If the controls fail, a lift's arm must run into something firm at the bottom of its travel, at up to 930 N from drive and load together. At home the arm's flat underside is 199.7 mm above the deck. It works down to 100 mm of travel, should touch something soft at 102 and must stop dead at 102.5. A urethane bumper is available, 10 mm across and 6 high, with an M4 stud 6 mm long. An M5 screw reaches 8.5 mm up through the deck on the post's axis. An upright plate stands 21 mm from that axis, and the arm's edge runs 7 mm from it on the same side. Quantity: 200 a year.

A bumper on top of a post would take the whole crash and could be crushed. I sink it instead, so that it gives 0.5 mm and the arm then lands on metal.

The post is 199.7 - 102.5 = 97.2 mm high. A 5.5 mm deep recess leaves the 6 mm bumper 0.5 mm proud, which puts first contact at 102. The recess is 13 mm across, so the urethane has 1.5 mm all round to bulge into.

With an outside diameter of 18 mm and a 0.4 mm chamfer, the arm meets about 85 mm² of the rim, or 11 MPa at 930 N. 6061-T6 takes that without marking.

Drawn bar gives the diameter. It is sawn and faced, then recessed and tapped M4 at the top, and tapped M5, 10 mm deep, at the bottom. It is anodised with the threads masked.

CAD program (build123d, mm):

```python
"""Stop post."""

from build123d import *

PITCH = {2.5: 0.45, 3: 0.5, 4: 0.7, 5: 0.8, 6: 1}
TAP_DRILL = {2.5: 2.05, 3: 2.5, 4: 3.3, 5: 4.2, 6: 5}
SHORT_M5 = (5, 10)
SHORT_M4 = (4, 8)
EDGE_BREAK = 0.4
LEG_H = 38.1
END_T = 12.7
DECK_Z = LEG_H + END_T
BRACKET_Z = 275
STROKE = 100
OVERRUN = 2
STOP_D = 18
BUMPER_H = 6
BUMPER_SEAT_D, BUMPER_CRUSH = 13, 0.5  # in a crash a bumper gives so far, and the arm then meets metal
BUMPER_SINK = BUMPER_H - BUMPER_CRUSH
ARM_T = 22
ARM_TOP = BRACKET_Z - BUMPER_CRUSH - OVERRUN
ARM_Z = ARM_TOP - ARM_T
POST_H = ARM_Z - STROKE - OVERRUN - BUMPER_CRUSH - DECK_Z
UP = (0, 0, 1)
DOWN = (0, 0, -1)
ON_BASE = (Align.CENTER, Align.CENTER, Align.MIN)


def shifted(spots, way, by=1):
    return [Vector(spot) + Vector(way) * by for spot in spots]


def facing(spots, way, rise=0):
    """A place at each point, raised along way, with its z axis that way."""
    return [Plane(spot, z_dir=way).location for spot in shifted(spots, way, rise)]


def drill(spots, way, d, depth):
    with Locations(*facing(spots, way)):
        Cylinder(d / 2, depth, align=ON_BASE, mode=Mode.SUBTRACT)


def tap(spots, way, d, depth):
    """Blind threads, drilled three pitches deeper."""
    drill(spots, way, d, depth)
    drill(spots, way, TAP_DRILL[d], depth + 3 * PITCH[d])


with BuildPart() as post:
    Cylinder(STOP_D / 2, POST_H, align=ON_BASE)
    chamfer(post.edges().filter_by(GeomType.CIRCLE), EDGE_BREAK)
    tap([(0, 0, 0)], UP, *SHORT_M5)
    drill([(0, 0, POST_H)], DOWN, BUMPER_SEAT_D, BUMPER_SINK)
    tap([(0, 0, POST_H - BUMPER_SINK)], DOWN, *SHORT_M4)

result = post.part
```
